An outboard's steering actuator runs straight across the boat, while the tiller swings in an arc. This plate carries the push from one to the other. 24 a year.

Datum: centre of the actuator's flat pad; x aft, y across, in mm.
- The pad is 62 x 208 (x by y), with four M10 threads at x ±12.5, y ±85.
- A bronze block, 32 long and 31.9 wide, sits with its centre at x 67 when the tiller is straight, and slides to x 94 at either full lock.
- The block's flange above and its sleeve's flange below run on the plate's faces and keep it from tipping. They leave 11.4 between them.
- The push is 8.5 kN along y, either way.
- Salt spray, constant small movements, no regular greasing.

The block rubs on the slot and the upper face, and its sleeve's flange on the lower, so this plate needs true surfaces that do not corrode: 316, laser-cut with stock to spare, then milled on both faces and in the slot, and passivated.

Thickness is 11 mm, which leaves 0.4 mm between the flanges. The slot is 32 mm wide, 0.1 mm more than the block, whose flank then bears 8,500 / (32 x 11) = 24 MPa.

The slot runs from x 42 to 119. That is the 59 mm that the block sweeps, from x 51 to 110, plus 9 mm at each end: 7 mm for the corner radii, which a cutter can make, and 2 mm to spare. Beyond it 21 mm of metal closes the end and ties both cheeks together.

Without those 2 mm the block's ends would come just to where the radii begin, straight ahead and at full lock, and the 11 mm bolt holes let the plate sit 0.5 mm off, so that a radius could touch the block.

The outline tapers from the pad's full width to 84 mm at the tip. With bolts alone, the worst one would carry about 3.4 kN at full lock. In an 11 mm hole only friction holds that: at a coefficient of 0.15 it takes 3.4 / 0.15 = 23 kN of clamping. An A4-70 bolt, tightened to 70% of its yield, gives 18 kN and would let the plate slip to and fro. A4-80 gives 24 kN, but a torque wrench can miss that by a quarter.

So two 12 mm stainless dowel pins take the push, at x 0, y ±60. Their holes are reamed through the plate and 12 mm deep into the pad, where the aluminium is 20 mm thick, with the plate bolted in place. The two holes in the pad are asked of the actuator's designer. Retaining compound keeps the pins in the pad and salt water out. At full lock each pin carries 8.5 / 2 = 4.3 kN along y and 8.5 x 94 / 120 = 6.7 kN along x, together 7.9 kN. That is 7,900 / (12 x 12) = 55 MPa on the aluminium and 70 MPa of shear in the pin, which both can bear. The four bolts then only hold the plate down, and can be A4-70.

The model, in CadQuery:

```python
"""Pivot plate. It pushes the tiller with 8.5 kN at most, through a block that slides aft in its slot at full lock. Both its faces are milled."""

import math
import cadquery as cq


def cos(angle):
    return math.cos(math.radians(angle))


def corners(x, y):
    return [(i * x, j * y) for i in (-1, 1) for j in (-1, 1)]


CLEARANCE = {3: 3.4, 4: 4.5, 5: 5.5, 6: 6.6, 8: 9, 10: 11, 12: 13, 16: 17}
STEER_X, STEER_LOCK, TILLER = 170, 30, 203
ACTUATOR_AXIS = cq.Vector(-100, 0, 925)
PIVOT_BOLTS, PIVOT_BASE, PIVOT_TIP, PIVOT_T = corners(12.5, 85), (31, 104), (140, 42), 11
SLOT_W = 32
SLOT_R = 7
SLOT_SPARE = 2  # at each end, so that no corner radius touches the block
PIVOT_PINS, PIN_D = [(0, -60), (0, 60)], 12  # dowel pins that take the push; reamed with the plate bolted to the pad

TILLER_X = STEER_X - TILLER
BLOCK_X = TILLER_X - ACTUATOR_AXIS.x
SLOT_ENDS = (BLOCK_X - SLOT_W / 2 - SLOT_R - SLOT_SPARE, BLOCK_X + TILLER * (1 - cos(STEER_LOCK)) + SLOT_W / 2 + SLOT_R + SLOT_SPARE)

half = [(-PIVOT_BASE[0], PIVOT_BASE[1]), PIVOT_BASE, PIVOT_TIP]
slot = (
    cq.Workplane("XY")
    .center(sum(SLOT_ENDS) / 2, 0)
    .rect(SLOT_ENDS[1] - SLOT_ENDS[0], SLOT_W)
    .extrude(PIVOT_T)
    .edges("|Z")
    .fillet(SLOT_R)
)

result = (
    cq.Workplane("XY")
    .polyline([(x, -y) for x, y in half] + half[::-1])
    .close()
    .extrude(PIVOT_T)
    .edges("|Z")
    .fillet(10)
    .cut(slot)
    .faces(">Z")
    .workplane(origin=(0, 0, 0))
    .pushPoints(PIVOT_BOLTS)
    .hole(CLEARANCE[10])
    .faces(">Z")
    .workplane(origin=(0, 0, 0))
    .pushPoints(PIVOT_PINS)
    .hole(PIN_D)
)
```
